- One sheet of a servo motor's stator core; 150 sheets make a stack 52.5 mm long. 3,000,000 a year.
- The core has twelve teeth, 30° apart, and works at 400 Hz.
- Rotor inside it: 34.2 mm across, turning at 6000 rpm.
- Outside, the stack seats in a 56.04 mm bore.
- Five 3 mm rods run along the stack on a 56 mm circle, each behind a tooth, at 60°, 120°, 150°, 240° and 300°; there is a tooth at 90°.
- Every tooth carries 21 turns of 0.75 mm wire over film 0.2 mm thick. A machine must lay them in neat layers, with free access to the tooth.
- The finished core must be a closed, rigid ring.

Neat layers need a tooth that stands free, which a closed ring does not offer. So the sheet is a chain. The yoke is sheared behind each slot, up to a 0.7 mm hole that leaves a 0.4 mm hinge at the rim. One joint has a groove in place of the hinge. The stack opens there, is wound flat, rolled shut and welded along that seam.

A progressive die punches the sheet in the round and pushes the sheared joints back flat, so the parts of the yoke meet again exactly as they were cut. At 400 Hz eddy losses call for thin sheet, and 0.35 mm M270-35A gives the stack length with 150 pieces.

The 35 mm bore leaves 0.4 mm to the rotor. Teeth are 4.5 mm wide, with 1.8 mm between their shoes. Five 3.1 mm notches pass the rods, and a 1 mm groove behind each tooth takes the weld that holds the sheets together.

CAD program (FreeCAD, mm):

```python
"""Lamination. Twelve teeth on hinges, stamped in the round. The stack is opened at its seam and laid flat to be wound, then rolled shut and welded."""

import FreeCAD as App
import Part
from FreeCAD import Vector
from math import atan2, cos, degrees, radians, sin, sqrt, tan

M3 = 3
TEETH = 12
CORE_D, BORE_D = 56, 35
SHEET_T = 0.35
TOOTH_W, SHOE_Y, YOKE_Y, SLOT_GAP, SLOT_R = 4.5, 18.8, 24.55, 1.8, 0.2
HINGE_WEB, HINGE_HOLE, JOINT_W, SEAM = 0.4, 0.7, 0.02, 6  # the yoke is sheared between the teeth, up to a hinge at its rim; one joint has no hinge, but the groove of a weld
WELD_GROOVE_D, WELD_GROOVE_AT, SEAM_GROOVE_D, TIE_NOTCH_D = 1, 7, 2 * (HINGE_WEB + HINGE_HOLE), M3 + 0.1
TIE_ANGLES = (60, 120, 240, 300)
EARTH_ANGLE = 150


def polar(r, angle):
    return (r * cos(radians(angle)), r * sin(radians(angle)))


TOOTH_ANGLES = [k * 360 / TEETH for k in range(TEETH)]  # turned from +y
JOINT_ANGLES = [90 + a + 180 / TEETH for a in TOOTH_ANGLES]
HINGE_R = CORE_D / 2 - HINGE_WEB - HINGE_HOLE / 2
HINGES = [polar(HINGE_R, a) for k, a in enumerate(JOINT_ANGLES) if k != SEAM]
SEAM_GROOVE = polar(CORE_D / 2, JOINT_ANGLES[SEAM])
TIES = [polar(CORE_D / 2, a) for a in TIE_ANGLES]
EARTH = polar(CORE_D / 2, EARTH_ANGLE)
RODS = [*TIES, EARTH]
WELD_GROOVES = [polar(CORE_D / 2, a + WELD_GROOVE_AT) for a in TOOTH_ANGLES]


def slope(length, angle):
    return length * tan(radians(angle))


def slot_edge(y, gap=SLOT_GAP):
    """Half the width of a tooth's sector at height y, less that gap to its neighbour."""
    half = radians(180 / TEETH)
    return y * tan(half) - gap / 2 / cos(half)


def slot_points():
    """The slot between the tooth on +y and its neighbour toward +x; its mouth reaches into the bore."""
    mouth, half = BORE_D / 2 - 1.5, 180 / TEETH
    side = [(slot_edge(mouth), mouth), (slot_edge(SHOE_Y), SHOE_Y), (TOOTH_W / 2, SHOE_Y), (TOOTH_W / 2, YOKE_Y)]
    other = [polar(sqrt(x * x + y * y), 180 - 2 * half - degrees(atan2(y, x))) for x, y in reversed(side)]
    return side + [(slope(YOKE_Y, half), YOKE_Y)] + other


def joint_line(k):
    """The shear cut behind the slot after tooth k: from inside the slot into the hinge's hole or the seam's groove."""
    return [Vector(*polar(r, JOINT_ANGLES[k])) for r in (YOKE_Y, HINGE_R - HINGE_HOLE / 2 + 0.05)]


Z = Vector(0, 0, 1)

points = [Vector(x, y, 0) for x, y in reversed(slot_points())]
slot = Part.Face(Part.makePolygon(points + points[:1])).extrude(Z * SHEET_T)
slot = slot.makeFillet(SLOT_R, [e for e in slot.Edges if e.BoundBox.ZLength > SHEET_T / 2])

cuts = [Part.makeCylinder(BORE_D / 2, SHEET_T)]
cuts += [slot.rotated(Vector(), Z, a) for a in TOOTH_ANGLES]
for places, d in ((RODS, TIE_NOTCH_D), (WELD_GROOVES, WELD_GROOVE_D), (HINGES, HINGE_HOLE), ([SEAM_GROOVE], SEAM_GROOVE_D)):
    cuts += [Part.makeCylinder(d / 2, SHEET_T, Vector(*place)) for place in places]
for k, angle in enumerate(JOINT_ANGLES):
    start, end = joint_line(k)
    joint = Part.makeBox((end - start).Length, JOINT_W, SHEET_T, Vector(0, -JOINT_W / 2, 0))
    cuts.append(joint.rotated(Vector(), Z, angle).translated(start))

result = Part.makeCylinder(CORE_D / 2, SHEET_T).cut(cuts).removeSplitter()
Part.show(result)
```
